- Clamps a sliding camera plate to a gimbal's platform from one side.
- Datum: the plate's underside (z = 0) and centre line (y = 0).
- Plate: 50 mm wide over a 1 mm land, then 60° flanks leaning inward.
- Pocket in the platform: 25.4 mm long, y from 8.5 to 29.7, floor at z = -8.1. A roof at z = -1.65 covers it from y = 8.5 to 20.5; beyond that it is open upward. The platform's walls end at z = 4.7.
- An M4 screw at z = -4 pushes toward the plate with up to 600 N. It meets the jaw at y = 28.5 when the plate is of true width.
- A spring, 4.5 mm across and 11 mm long as fitted, opens the jaw. It stands on the pocket's wall at y = 8.5, z = -4.85.
- Travel: 1.2 mm open, 2 mm beyond a true plate.
- 50,000 a year.

The screw pushes low and the plate pushes back high, some 7 mm apart, so a plain block would tip. I give the jaw a tail that runs under the pocket's roof, with 0.05 mm of play above it and 0.1 mm below, and the roof holds it down.

Everything that matters lies in one cross-section, so I extrude it in 6063, saw it to 22 mm and drill one hole. One size needs a cut as well: the tail is 6.3 mm high in a pocket of 6.45 mm, and an extruder holds such a height only to about ±0.15 mm, so the fullest jaws would bind. The die therefore leaves 0.3 mm more on the underside, which is milled until the tail is 6.3 mm high, +0/-0.05 mm. The length leaves 1.7 mm at each end of the pocket.

The head has a 60° face from z = 1 to 4.7, which is 4.3 mm along the slope. Over 22 mm, 600 N gives about 7 MPa on the plate's flank, so neither part is marked.

The tail reaches to y = 10.5, which leaves the 2 mm of closing travel. The spring's hole is 4.7 mm across and 9 mm deep. It swallows the spring as the jaw closes, and keeps it straight.

The part in CadQuery (millimetres):

```python
"""Jaw. z = 0 lies 10 above the plate's underside: add 10 to a height here to get the brief's. y is as in the brief."""

from math import radians, tan
import cadquery as cq

PLATE_W = 50
PLATE_T = 10
DOVETAIL, DOVETAIL_LAND = 60, 1
WALL_TOP = -5.3
JAW_L, JAW_Y, JAW_Z = 22, (10.5, 28.5), (-18, -11.7)  # its tail runs under a roof, which keeps it from tipping
JAW_CLOSES = 2
JAW_NECK = 23
PIN_SPRING = (4.5, 0.5, 11)  # outside, wire, fitted


def flank(z, play=0):
    """Half the dovetail's width at that height."""
    return PLATE_W / 2 + play - (z + PLATE_T - DOVETAIL_LAND) / tan(radians(DOVETAIL))


JAW_SECTION = [(JAW_Y[0], JAW_Z[0]), (JAW_Y[1], JAW_Z[0]), (JAW_Y[1], WALL_TOP), (flank(WALL_TOP), WALL_TOP),
               (PLATE_W / 2, DOVETAIL_LAND - PLATE_T), (PLATE_W / 2 + 0.1, -PLATE_T - 0.2), (JAW_NECK, -PLATE_T - 0.2),
               (JAW_NECK, JAW_Z[1]), (JAW_Y[0], JAW_Z[1])]
JAW_SPRING_Z, JAW_SPRING_HOLE = sum(JAW_Z) / 2, (PIN_SPRING[0] + 0.2, PIN_SPRING[2] - JAW_CLOSES)  # across, deep


spring_hole = (
    cq.Workplane("XZ", origin=(0, JAW_Y[0], JAW_SPRING_Z))
    .circle(JAW_SPRING_HOLE[0] / 2)
    .extrude(-JAW_SPRING_HOLE[1])
)

result = (
    cq.Workplane("YZ")
    .workplane(offset=-JAW_L / 2)
    .polyline(JAW_SECTION)
    .close()
    .extrude(JAW_L)
    .edges(cq.selectors.NearestToPointSelector((0, JAW_NECK, JAW_Z[1])))
    .fillet(0.4)
    .edges(cq.selectors.NearestToPointSelector((0, JAW_Y[0], JAW_Z[1])))
    .chamfer(0.5)
    .cut(spring_hole)
)
```
